Behind the painted front of a 1U patch panel, this part holds 24 shielded jacks, earths their shells and carries a cable bar. From the middle of the front (x sideways, y back, z up), the front's flanges have inner faces at z ±19.8, bends ending at y 2.3, and M2.5 screws at y 6.6, reaching 2.5 mm inside those faces: x ±62.5, ±187.5 above; 0, ±205 below. Jacks 14.5 mm wide, at 17.8 mm pitch, rest at z -8.5 and clip into openings 14.65 to 14.9 by 19.2 to 19.4 mm, edge 1.5 mm thick, front at y 8.3; the bar's ends at x ±217 take M3 screws from outside at y 116 and 125.5, z -3, and an M3 x 6 screw clamps a 2.15 mm earth-terminal stack outside the right end, all heads (2.4 mm high) within x ±225. Loads are 50 N back on a port and 50 N on the bar, down or sideways; 50,000 a year, indoors.

Bare, conducting openings and a stiff path to the bar suggest one plated sheet: 1.5 mm DC01, the thickness the jacks require, made in a progressive die and zinc plated.

The wall has 14.9 x 19.4 mm openings and short flanges, 39.3 mm over their outsides, which nest with 0.15 mm a side. The flanges have only 5.2 mm of flat, too little for drawn collars, so the M2.5 holes are drilled and tapped after bending.

The wall's ends fold back as arms along a fold 33 mm high, so no joint can slip. Notches with 0.75 mm radii separate the folds; they are the likely first place to yield under hanging cable. The arms taper to 17 mm high tails with 3.4 mm holes for the bar's screws. Being flat, they give most sideways.

The earth screw has a drawn collar in the right arm at y 33, z -14, for 2.8 mm of thread. Its tip stays 2.7 mm from the end jack.

CAD program (FreeCAD, mm):

```python
"""Jack carrier. The wall that the jacks click into, with both side arms."""

import math

import FreeCAD as App
import Part
from FreeCAD import Vector

T = 1.5  # all sheet
BEND_R = 0.8  # inside every bend
FOLD = T + BEND_R
RELIEF, NOTCH_R = 0.8, 0.75  # a notch reaches this far past a bend
CORNER_R = 1
CHANNEL_H = 42.6  # over the front's flanges, between which this part nests
PORTS, PITCH, PORT_R = 24, 17.8, 0.3
WINDOW_H = 17.4  # of a port's window in the painted front
SILL_RISE = 0.2  # the jack rests low in its window, so that the room lies above it
SILL_Z = SILL_RISE - WINDOW_H / 2
OPENING_W, OPENING_H = 14.9, 19.4  # the jack's rib hooks under it and its latch over it
CATCH_Y = 8.3  # front of the carrier's wall, where rib and latch bear
WALL_Y = CATCH_Y + T
NEST = 0.15  # a side, half of it for the coats
CARRIER_H = CHANNEL_H - 2 * (T + NEST)
CARRIER_FRONT = FOLD  # its flanges stop at the faceplate's bends
FIXING_Y = 6.6
UPPER_SCREWS, LOWER_SCREWS = 4, 3  # the rows differ, so that it fits one way up only
FIXINGS = {1: (UPPER_SCREWS, 125), -1: (LOWER_SCREWS, 205)}  # count and pitch in each flange
ARM_X, DEPTH = 217, 134  # to their inner faces and to their tails
NOTCH_X, NOTCH_Z = ARM_X - BEND_R - RELIEF, CARRIER_H / 2 - FOLD - RELIEF
ROOT_Y, SHOULDER_Y, WAIST_Y = WALL_Y + BEND_R, 14, 25  # where the upper edge comes down
FOOT_Y, FOOT_Z, TAIL_Y, TAIL_BOTTOM, TAIL_TOP = 38, -19.5, 73, -9, 8
ARM_LOWER = [(SHOULDER_Y, -NOTCH_Z), (WAIST_Y, FOOT_Z), (FOOT_Y, FOOT_Z), (TAIL_Y, TAIL_BOTTOM)]
ARM_UPPER = [(WAIST_Y, TAIL_TOP), (SHOULDER_Y, NOTCH_Z)]
BAR_SCREWS = [(y, -3) for y in (116, 125.5)]
M25, M3, M3_CLEAR = 2.5, 3, 3.4
FLAT_L = 4
COLLAR_H = 1.3  # drawn and tapped collars
EARTH_Y, EARTH_Z = 33, -14  # its screw, on the outside of the right arm, clear of the jacks

X, Y, Z = Vector(1, 0, 0), Vector(0, 1, 0), Vector(0, 0, 1)


def channel(across, along, height, web, tips):
    """A folded channel, from the outside of its web to the tips of its flanges."""
    inward = 1 if tips > web else -1
    bend, inside = web + inward * FOLD, web + inward * T
    h = height / 2
    flat = h - FOLD

    def at(y, s):
        return Y * y + across * s

    def lines(*points):
        return Part.makePolygon([at(y, s) for y, s in points]).Edges

    def corner(r, side):
        mid = r * math.sqrt(0.5)
        return Part.Arc(
            at(bend, side * (flat + r)),
            at(bend - inward * mid, side * (flat + mid)),
            at(bend - inward * r, side * flat),
        ).toShape()

    section = Part.Wire(
        [
            *lines((tips, h), (bend, h)),
            corner(FOLD, 1),
            *lines((web, flat), (web, -flat)),
            corner(FOLD, -1),
            *lines((bend, -h), (tips, -h), (tips, T - h), (bend, T - h)),
            corner(BEND_R, -1),
            *lines((inside, -flat), (inside, flat)),
            corner(BEND_R, 1),
            *lines((bend, h - T), (tips, h - T), (tips, h)),
        ]
    )
    return Part.Face(section).translated(along * -1).extrude(along * 2)


def row(count, pitch):
    """Places along X, centred."""
    return [(i - (count - 1) / 2) * pitch for i in range(count)]


# wall and flanges
carrier = channel(Z, X * NOTCH_X, CARRIER_H, WALL_Y, CARRIER_FRONT)

# the wall runs on and folds back
carrier = carrier.fuse(
    channel(X, Z * NOTCH_Z, 2 * (ARM_X + T), CATCH_Y, ROOT_Y + RELIEF)
).removeSplitter()
notches = [
    e
    for e in carrier.Edges
    if abs(abs(e.CenterOfMass.x) - NOTCH_X) < 0.01 and abs(abs(e.CenterOfMass.z) - NOTCH_Z) < 0.01
]
carrier = carrier.makeFillet(NOTCH_R, notches)

# side arms
root = (ROOT_Y, -NOTCH_Z)
outline = [root, *ARM_LOWER, (DEPTH, TAIL_BOTTOM), (DEPTH, TAIL_TOP), *ARM_UPPER, (ROOT_Y, NOTCH_Z), root]
arm = Part.Face(Part.makePolygon([Vector(ARM_X, y, z) for y, z in outline])).extrude(X * T)
corners = [
    e
    for e in arm.Edges
    if abs(e.CenterOfMass.x - ARM_X - T / 2) < 0.01 and e.CenterOfMass.y > ROOT_Y + 0.1
]
arm = arm.makeFillet(CORNER_R, corners)
arm = arm.cut([Part.makeCylinder(M3_CLEAR / 2, T, Vector(ARM_X, y, z), X) for y, z in BAR_SCREWS])
carrier = carrier.fuse([arm, arm.translated(X * -(2 * ARM_X + T))])

# jack openings
opening = Part.makeBox(OPENING_W, T, OPENING_H, Vector(-OPENING_W / 2, CATCH_Y, SILL_Z))
opening = opening.makeFillet(
    PORT_R, [e for e in opening.Edges if abs(e.CenterOfMass.y - CATCH_Y - T / 2) < 0.01]
)
carrier = carrier.cut([opening.translated(X * x) for x in row(PORTS, PITCH)])

# the screws' places on the flanges, the upper row first
for side, (count, pitch) in FIXINGS.items():
    carrier = carrier.cut(
        [
            Part.makeCylinder(M25 / 2, FLAT_L, Vector(x, FIXING_Y, side * CARRIER_H / 2), Z * -side)
            for x in row(count, pitch)
        ]
    )

# earth point, its collar drawn away from the screw's head
earth = Vector(ARM_X - COLLAR_H, EARTH_Y, EARTH_Z)
carrier = carrier.fuse(Part.makeCylinder((M3 + T) / 2, COLLAR_H, earth, X))
carrier = carrier.cut(Part.makeCylinder(M3 / 2, T + COLLAR_H, earth, X))

result = carrier.removeSplitter()
Part.show(result)
```
